Between a stator tooth and its coil stands this piece, in a hot 200 V motor that is later filled with resin. The steel tooth is 6.2 mm wide and 30.5 long, with a shoe behind the 43 mm bore and a yoke that starts 32.5 mm from the axis; the next teeth stand at 30 degrees on both sides. It must shape a coil of 56 turns, 0.63 mm thick over the enamel, with twelve in the first layer, and hold two 1 mm pins for its ends, on radius 32.9 and 5 apart, for a circuit board 5.1 mm behind the stack. End rings on the yoke leave room out to radius 33.1, and to 34.9 over the middle 10.6 mm; 240,000 a year.

Moulding it straight onto the stacked tooth leaves no air gap under the coil and needs no assembly, and it fixes the pins in the same shot. PBT with 30% glass stands the heat, and the V0 grade resists flame.

The barrel is 0.85 mm thick on the tooth's flanks, where slot room is scarce, and 1.4 over the stack's ends, where the wire bends round with a 1.3 mm corner. Between the cheeks lie 31.55 - 23.95 = 7.6 mm, just enough for 12 x 0.63 = 7.56. The radius at the cheeks' roots is 0.3, under the wire's own, so the outer turns lie flat.

The cheeks rise 5.1 mm over the stack, and their rear ends carry the board. Beside its 2.4 mm middle the outer one steps down to 3.6 mm, so the pins stand free for the coil's ends to be wrapped and soldered.

The model, in build123d:

```python
"""Insulator."""

import math
from build123d import *

DRAFT = 1  # moulded walls
SHRINK_FIT = 0.08  # on diameter; the ring of teeth is so much larger than the housing bore that it is shrunk into
SLIP = 0.03  # on diameter
TEETH = 12
STATOR_D = 74
STATOR_BORE = 43
STACK = 30.5
TOOTH_W, YOKE_R, SHOE_W, SHOE_TIP_R, SHOE_ROOT_R = 6.2, 32.5, 9.6, 21.9, 23
TONGUE_D, TONGUE_R = 1.6, 35.3
LINER, BARREL_END, BARREL_CORNER, CHEEK_H = 0.85, 1.4, 1.3, 5.1
INNER_CHEEK, OUTER_CHEEK, CHEEK_W = (22.4, 23.95), (31.55, 32.9), (11.6, 16.2)
CHEEK_ROOT = 0.3  # radius between barrel and cheeks; under the wire's own, so that the first layer lies flat from cheek to cheek
PIN_BAR_R, PIN_BAR_W, PIN_STEP_H, PIN_STEP_W = 34.7, 10.2, 3.6, 2.4
PIN_D, PIN_L, PIN_DEEP, PIN_HEAD, PIN_R, PIN_SPAN = 1, 6.2, 2.6, (1.3, 0.4), 32.9, 5
PIN_FOOT = STACK + PIN_STEP_H - PIN_DEEP
UP = (Align.CENTER, Align.CENTER, Align.MIN)


def polar(radius, angle):
    return radius * math.cos(math.radians(angle)), radius * math.sin(math.radians(angle))


def rise(run, angle):
    return run * math.tan(math.radians(angle))


def polygon(points, plane=Plane.XY):
    with BuildSketch(plane) as shape:
        with BuildLine():
            Polyline(*points, close=True)
        make_face()
    return shape.sketch


def both_sides(points):
    """A half outline at +y, and its mirror image."""
    return [*((x, -y) for x, y in points), *reversed(points)]


def tooth_outline():
    half, outside = 180 / TEETH, (STATOR_D + SHRINK_FIT) / 2
    with BuildSketch() as outline:
        add(polygon(both_sides([(STATOR_BORE / 4, SHOE_W / 2), (SHOE_TIP_R, SHOE_W / 2), (SHOE_ROOT_R, TOOTH_W / 2), (YOKE_R, TOOTH_W / 2),
                                (YOKE_R, rise(YOKE_R, half)), (STATOR_D, rise(STATOR_D, half))])))
        Circle(outside, mode=Mode.INTERSECT)
        Circle(STATOR_BORE / 2, mode=Mode.SUBTRACT)
        with Locations(polar(TONGUE_R, half)):
            Circle(TONGUE_D / 2)
        with Locations(polar(TONGUE_R, -half)):
            Circle((TONGUE_D + SLIP) / 2, mode=Mode.SUBTRACT)
    return outline.sketch


def cheek(r0, r1, wide):
    """A wall across the tooth between two radii, drafted from the tooth's middle to both sides."""
    lean = rise(wide / 2, DRAFT)
    return polygon([(r0, 0), (r0 + lean, -wide / 2), (r1 - lean, -wide / 2), (r1, 0), (r1 - lean, wide / 2), (r0 + lean, wide / 2)])


def barrel_section(radius, build=0):
    with BuildSketch(Plane.YZ.offset(radius)) as section:
        with Locations((0, STACK / 2)):
            RectangleRounded(TOOTH_W + 2 * (LINER + build), STACK + 2 * (BARREL_END + build), BARREL_CORNER + build)
    return section.sketch


PIN_SPOTS = [(PIN_R, -PIN_SPAN / 2), (PIN_R, PIN_SPAN / 2)]  # start and end of the coil


def make_coil_pin():
    with BuildPart() as pin:
        Cylinder(PIN_D / 2, PIN_L, align=UP)
        chamfer(pin.edges().sort_by(Axis.Z)[-1], 0.2)
        Cylinder(PIN_HEAD[0] / 2, PIN_HEAD[1], align=UP)
    return pin.part


side, lean = CHEEK_W[1] / 2 + 1, rise(CHEEK_W[1] / 2 + 1, DRAFT)
front, back = -CHEEK_H, STACK + CHEEK_H
with BuildPart() as insulator:  # z = 0 is the front of the stack
    with BuildSketch(Plane.XY.offset(front)):
        add([cheek(*INNER_CHEEK, CHEEK_W[0]), cheek(*OUTER_CHEEK, CHEEK_W[1])])
    extrude(amount=back - front)
    with BuildSketch(Plane.XY.offset(STACK)):
        add(cheek(YOKE_R, PIN_BAR_R, PIN_BAR_W))
    extrude(amount=CHEEK_H)
    extrude(polygon([(0, front), (side, front + lean), (side, back - lean), (0, back), (-side, back - lean), (-side, front + lean)], Plane.YZ), STATOR_D, mode=Mode.INTERSECT)
    for way in (1, -1):  # the pins stand free here, for the coil's ends
        extrude(polygon([(way * PIN_STEP_W / 2, back), (way * PIN_STEP_W / 2, STACK + PIN_STEP_H), (way * side, STACK + PIN_STEP_H - lean), (way * side, back)],
                        Plane.YZ.offset(OUTER_CHEEK[0] - 1)), STATOR_D, mode=Mode.SUBTRACT)
    extrude(barrel_section(SHOE_ROOT_R), OUTER_CHEEK[0] + 0.5 - SHOE_ROOT_R)
    fillet(insulator.edges(Select.NEW), CHEEK_ROOT)
    extrude(tooth_outline(), STACK, mode=Mode.SUBTRACT)
    with Locations((0, 0, PIN_FOOT)), Locations(*PIN_SPOTS):  # they are moulded in
        add(make_coil_pin(), mode=Mode.SUBTRACT)

result = insulator.part
```
